Background: a furry robot puppy wears a washable suit that is pulled on over a hard torso and soft legs. This panel covers the left rear. Datum: middle plane x = 0, neck axis y = 0 (rearward positive), floor z = 0.

Requirements:
- Join the front panel at y = 52 and the right rear panel at x = 0.
- Take one edge of a 5 mm wide zip along the belly's middle, from y = 52 to y = 88.
- Join the tail's sleeve in a plane through y 173, z 85, which faces rearward and 35° upward.
- Let a charging keel through the belly: 24 mm wide behind and 16 in front, 36 mm long, centred on x = 0, y = 109.
- Cover a thigh centred near x 42, y 129 and a paw near x 60, y 98, sole included.
- Let through the warmth of a 38 °C mat on the back.
- Look like fur, with no hardware or obvious seam, and survive washing.
- 30,000 a year.

Pile fabric gives the look and can be washed. Backing and laid pile together are 5 mm thick, which hides the seams while the mat's warmth still has a short way out.

The body here is doubly curved: back, thigh and paw run into each other. One flat blank would wrinkle, so the panel is cut as several flat gores, sewn together, then trimmed to its edges on a former. Back, thigh, paw and sole stay in one panel, which keeps the joins to other panels at the waist, the middle and the tail.

The edge at the tail is a flat cut in the given plane, so the sleeve meets it squarely. At the keel the two rear panels share a window of 25 × 37 mm, half in each. Measured at the keel's root, that leaves 0.5 mm at its ends and beside its wide rear, and up to 4.5 mm beside its narrower front: enough to drop over it when the suit is put on, and little enough for the pile to close the gap.

The part in build123d (millimetres):

```python
"""Hindquarter coat left."""

import math
from bisect import bisect
from functools import cache
from build123d import *

CHEST = (0, 14, 113, 59, 62, 60, 0, 0, 1)
BELLY = (0, 77, 79, 55, 85, 56, -30, 0, 40)
PAUNCH = (0, 84, 48, 38, 46, 36, 0, 0, 16)
NECK = (0, 0, 160, 45, 45, 52, 0, 0, 22)
RUFF = (0, -1.5, 178, 43, 43, 40, 0, 0, 6)
RUMP = (0, 146, 66, 46, 44, 44, 0, 0, 28)
SHOULDER = (38, 3, 98, 28, 35, 46, -20, 0, 22)
HAUNCH = (42, 129, 39, 35, 40, 44, 0, 0, 26)
SHIN = (39, -17, 63, 27, 24, 58, -27, 0, 20)
FRONT_PAW = (39, -43, 20, 31, 30, 25, 0, 0, 20)
HIND_PAW = (60, 98, 19, 27, 33, 24, 0, 0, 14)
TAIL_ROOT = (0, 191, 102, 20, 19, 39, -24, 0, 18)
TAIL_TIP = (0, 198, 129, 18, 18, 21, 0, 0, 10)
CRANIUM = (0, 9, 230, 58, 53, 49, 0, 0, 1)
CHEEKS = (0, -3, 203, 55, 50, 33, 0, 0, 14)
MUZZLE = (0, -42, 202, 42, 31, 22, 0, 0, 20)
BRIDGE = (0, -44, 218, 19, 33, 17, 8, 0, 20)
FLEW = (22, -38, 194, 28, 29, 23, 0, 0, 14)
CHIN = (0, -38, 180, 33, 30, 19, 0, 0, 8)
EAR_MIDDLE = (0, 3, 13, 13, 25, 24, 0, 0, 1)  # these three in the ear's own frame
EAR_LOBE = (0, -1, -12, 15, 38, 28, 0, 0, 18)
EAR_ROOT = (-8, 2, 36, 13, 18, 24, 0, -29, 18)
EAR_FOLD = ((14, -3, 16), (12.5, -19, -7), 3.5, 8)  # creases: start, end, depth, width; this one behind the ear's rolled front edge
LIP_CREASE = ((15, -67.5, 189.5), (31, -59, 181), 2.6, 4.2)  # from a corner of the mouth, between flew and chin
EYE_AT, SOCKET_SPLAY, SOCKET_RISE = (19.5, -31, 230), 24, 12  # the left eyeball's centre, and the way its socket faces
RIM_FRONT, SOCKET_R, SOCKET_BLEND = 9.3, 30, 14
PAIR_BLEND, SOLE_BLEND, STOP_BLEND, END_BLEND = 12, 10, 12, 30
FUR = 5  # backing and laid pile, as one smooth layer
WAIST_Y = 52  # seam behind the shoulders, hidden in the pile
COLLAR_Z = 185  # top of the neck, inside the head
TAIL_AT, TAIL_RISE, TAIL_FADE = (0, 173, 85), 35, 8  # the tail's root seam and its axis
DRAFT = 0.6
FLOOR_Z = 31
PACK_Y = 109
KEEL_SIZE = (24, 36)


def sind(angle):
    return math.sin(math.radians(angle))


def cosd(angle):
    return math.cos(math.radians(angle))


def tand(angle):
    return math.tan(math.radians(angle))


SOCKET_AXIS = Vector(sind(SOCKET_SPLAY) * cosd(SOCKET_RISE), -cosd(SOCKET_SPLAY) * cosd(SOCKET_RISE), sind(SOCKET_RISE))
TAIL_AXIS = Vector(0, cosd(TAIL_RISE), sind(TAIL_RISE))
TAIL_PLANE = Plane(TAIL_AT, x_dir=(1, 0, 0), z_dir=TAIL_AXIS)


def blend(a, b, width):
    """The nearer of two distances, rounded over width."""
    return min(a, b) - max(width - abs(a - b), 0) ** 3 / (6 * width * width)


def egg(row):
    x0, y0, z0, a, b, c, pitch, roll, _ = row
    cp, sp, cr, sr = cosd(pitch), sind(pitch), cosd(roll), sind(roll)

    def form(x, y, z):
        x, y, z = x - x0, (y - y0) * cp + (z - z0) * sp, (z - z0) * cp - (y - y0) * sp
        u, v, w = (x * cr - z * sr) / a, y / b, (z * cr + x * sr) / c
        size = math.hypot(u, v, w) + 1e-9
        return size * (size - 1) / (math.hypot(u / a, v / b, w / c) + 1e-9)

    return form


def clay(*rows, pairs=True):
    """Eggs blended into one form."""
    eggs = [(egg(row), pairs and row[0], row[-1]) for row in rows]

    def form(x, y, z):
        far = 1e9
        for one, paired, width in eggs:
            far = blend(far, blend(one(x, y, z), one(-x, y, z), PAIR_BLEND) if paired else one(x, y, z), width)
        return far

    return form


def grown(form, limb, width):
    return lambda x, y, z: blend(form(x, y, z), limb(x, y, z), width)


def ended(form, at, way, width=END_BLEND):
    """The form, rounded off at a plane through at that faces way."""
    (x0, y0, z0), (u, v, w) = at, way
    return lambda x, y, z: -blend(-form(x, y, z), (x0 - x) * u + (y0 - y) * v + (z0 - z) * w, width)


def creased(form, start, end, depth, width):
    """The form with a soft furrow from start to end."""
    run = [b - a for a, b in zip(start, end)]

    def furrowed(*point):
        t = max(0, min(1, sum((p - a) * r for p, a, r in zip(point, start, run)) / math.hypot(*run) ** 2))
        return form(*point) + depth * math.exp(-((math.dist(point, [a + t * r for a, r in zip(start, run)]) / width) ** 2))

    return furrowed


def symmetric(form):
    return lambda x, y, z: form(abs(x), y, z)


def seated(form):
    return ended(form, (0, 0, 0), (0, 0, -1), SOLE_BLEND)


def settle(form, point):
    """The nearest point on the form, and the way out there."""
    for _ in range(2):
        x, y, z = point
        far = form(x, y, z)
        slope = Vector(form(x + 0.01, y, z) - far, form(x, y + 0.01, z) - far, form(x, y, z + 0.01) - far) * 100
        point = Vector(point) - slope * (far / slope.dot(slope))
    return point, slope.normalized()


def leave(form, path):
    """How far along path, from a start inside, the form ends."""
    near, far = 0, 4
    while form(*path(far)) < 0:
        near, far = far, far + 4
    for _ in range(16):
        middle = (near + far) / 2
        near, far = (middle, far) if form(*path(middle)) < 0 else (near, middle)
    return near


def sections(form, start, end, bow=(0, 0, 0), across=(1, 0, 0), oval=1, around=48, along=40, step=1.5):
    """Rings of (point, way out) round a spine from start to end, which bows by bow: the form's outline is followed from tip to tip on each side of the spine."""
    frame = Plane(start, z_dir=Vector(end) - Vector(start))
    w, length = frame.z_dir, (Vector(end) - Vector(start)).length
    u = (Vector(across) - w * w.dot(Vector(across))).normalized()
    outlines = []
    for k in range(around):
        side = (u * cosd(360 * k / around) * oval + w.cross(u) * sind(360 * k / around)).normalized()
        parts = list(zip(start, w, bow, side))
        spot = lambda s, r: [a + b * s + c * 4 * s / length * (1 - s / length) + d * r for a, b, c, d in parts]
        s, r, heading = -leave(form, lambda t: spot(-t, 0)), 0, 0
        points, run = [spot(s, r)], [0]
        while r >= 0:
            before, miss = heading, lambda a: form(*spot(s + step * math.sin(a), r + step * math.cos(a)))
            while abs(off := miss(heading)) > 0.002:
                heading += max(-0.3, min(0.3, off * 0.01 / max(off - miss(heading + 0.01), 0.002)))
            s, r = s + step * math.sin(heading), r + step * math.cos(heading)
            points.append(spot(s, r) if r >= 0 else spot(length + leave(form, lambda t: spot(length + t, 0)), 0))
            run.append(run[-1] + math.dist(*points[-2:]) * (1 + 5 * abs(heading - before) / step * (len(points) > 2)))
        marks = [(bisect(run, t := 0.5 + (run[-1] - 1) * i / (along - 1)) - 1, t) for i in range(along)]
        outlines.append([settle(form, [a + (b - a) * (t - run[i]) / (run[i + 1] - run[i]) for a, b in zip(points[i], points[i + 1])]) for i, t in marks])
    return list(zip(*outlines))


def lofted(rings, depth=0):
    """The solid that lies depth under those rings; its two tips are tiny flats."""
    wires, half = [], len(rings[0]) // 2
    for i, ring in enumerate(rings):
        points = [point - out * depth for point, out in ring]
        if i in (0, len(rings) - 1):
            middle, out = sum(points, Vector()) / len(points), sum((out for _, out in ring), Vector()).normalized()
            points = [point - out * (point - middle).dot(out) for point in points]
        ways = [(points[k + 1] - points[k - 1]) * 2 / 3 - (points[k + 2] - points[k - 2]) / 12 for k in (0, half)]
        sides = ((points[: half + 1], ways), (points[half:] + points[:1], ways[::-1]))
        wires.append(Wire([Edge.make_spline(side, ends, parameters=list(range(half + 1)), scale=False) for side, ends in sides]))
    return Solid.make_loft(wires)


def socketed(form):
    """The head with a shallow hollow round each eye."""
    x0, y0, z0 = Vector(EYE_AT) + SOCKET_AXIS * (RIM_FRONT + SOCKET_R)
    hollow = lambda x, y, z: math.hypot(x - x0, y - y0, z - z0) - SOCKET_R
    return lambda x, y, z: -blend(-form(x, y, z), blend(hollow(x, y, z), hollow(-x, y, z), PAIR_BLEND), SOCKET_BLEND)


def tail_form(x, y, z, rump=egg(RUMP), tail=clay(TAIL_ROOT, TAIL_TIP)):
    """The rump with the tail, which sets in behind the root seam."""
    t = max(0, min(1, ((y - TAIL_AT[1]) * cosd(TAIL_RISE) + (z - TAIL_AT[2]) * sind(TAIL_RISE)) / TAIL_FADE))
    return rump(x, y, z) + (blend(rump(x, y, z), tail(x, y, z), TAIL_ROOT[-1]) - rump(x, y, z)) * t * t * (3 - 2 * t)


TRUNK_FORM = clay(CHEST, BELLY, PAUNCH, NECK, RUMP, SHOULDER, HAUNCH)
TORSO_FORM = clay(CHEST, BELLY, PAUNCH, NECK, RUMP)
LEG_FORM = clay(SHIN, FRONT_PAW, pairs=False)
HEAD_FORM = symmetric(creased(grown(socketed(clay(CRANIUM, CHEEKS)), clay(MUZZLE, BRIDGE, FLEW, CHIN), STOP_BLEND), *LIP_CREASE))
EAR_FORM = creased(clay(EAR_MIDDLE, EAR_LOBE, EAR_ROOT, pairs=False), *EAR_FOLD)
SKULL_FORM = grown(socketed(clay(CRANIUM, CHEEKS)), clay(MUZZLE, BRIDGE, CHIN), STOP_BLEND)


@cache
def rings(name):
    """The sections of each sculpted body; limbs are the left ones."""
    if name == "forequarter":
        form = ended(seated(grown(grown(TRUNK_FORM, egg(RUFF), RUFF[-1]), LEG_FORM, SHIN[-1])), (0, WAIST_Y + END_BLEND, 0), (0, 1, 0))
        return sections(form, FRONT_PAW[:3], (0, 8, 170), bow=(14, 12, -6), across=(-1, 0, 0), around=64, along=64)
    if name == "hindquarter":
        form = ended(seated(grown(TRUNK_FORM, egg(HIND_PAW), HIND_PAW[-1])), (0, WAIST_Y - END_BLEND, 0), (0, -1, 0))
        return sections(ended(form, (0, WAIST_Y - END_BLEND, COLLAR_Z - 10), (0, -0.6, 0.8)), HIND_PAW[:3], (-10, 75, 100), bow=(-4, 14, -4), across=(-1, 0, -1), around=90, along=56)
    if name == "tail":
        return sections(tail_form, TAIL_TIP[:3], RUMP[:3], bow=(0, 9, -6), across=(0, 1, 0), around=32, along=64)
    if name == "head":
        return sections(HEAD_FORM, (0, -60, 216), (0, 40, 216), across=(0, 0, -1), around=72, along=56)
    if name == "ear":
        return sections(EAR_FORM, (0, 0, -25), (-12, 2, 44), bow=(5, 0, 0), across=(-1, 0, 0), oval=0.5, around=36, along=32)
    if name == "torso":
        return sections(TORSO_FORM, (20, 55, 98), (-20, 55, 98), across=(0, -0.5, 1), around=80, along=41)
    if name == "skull":
        return sections(SKULL_FORM, (20, -10, 215), (-20, -10, 215), across=(0, 0, -1), around=72, along=37)
    if name == "haunch":
        return sections(seated(clay(HAUNCH, HIND_PAW, pairs=False)), (60, 90, 19), (42, 135, 45), across=(-1, 0, 0), around=32, along=36)
    if name == "leg":
        return sections(seated(LEG_FORM), FRONT_PAW[:3], SHIN[:3], across=(0, 1, 0), around=24, along=28)


@cache
def sculpted(name, depth=0):
    return lofted(rings(name), depth)


def facing(at, way, across=None):
    return Plane(at, x_dir=across, z_dir=way)


def room_between(x0, x1, y0, y1, z0, z1):
    return Solid.make_box(abs(x1 - x0), y1 - y0, z1 - z0, Plane((min(x0, x1), y0, z0)))


class Blade(BasePartObject):
    """A rib or pocket, wide by thick, that grows by the draft along +z."""

    def __init__(self, wide, thick, length, draft=DRAFT, mode=Mode.ADD):
        grow = length * tand(draft)
        wedge = Solid.make_wedge(wide, length, thick, -grow, -grow, wide + grow, thick + grow, facing((-wide / 2, thick / 2, 0), (0, -1, 0), (1, 0, 0)))
        super().__init__(wedge, mode=mode)


def layer(name, keep, top=0, bottom=FUR):
    """What lies between two depths of a sculpted body, within keep."""
    with BuildPart() as panel:
        add(sculpted(name, top) & keep)
        add(sculpted(name, bottom), mode=Mode.SUBTRACT)
    return panel.part


@cache
def make_hindquarter_left():
    with BuildPart() as panel:
        add(layer("hindquarter", room_between(0, 100, WAIST_Y, 220, -10, COLLAR_Z)))
        with Locations(TAIL_PLANE):
            Blade(120, 120, 40, 0, Mode.SUBTRACT)
        with Locations((0, PACK_Y, 0)):
            Blade(KEEL_SIZE[0] + 1, KEEL_SIZE[1] + 1, FLOOR_Z, 0, Mode.SUBTRACT)  # window for the keel
    return panel.part


result = make_hindquarter_left()
```
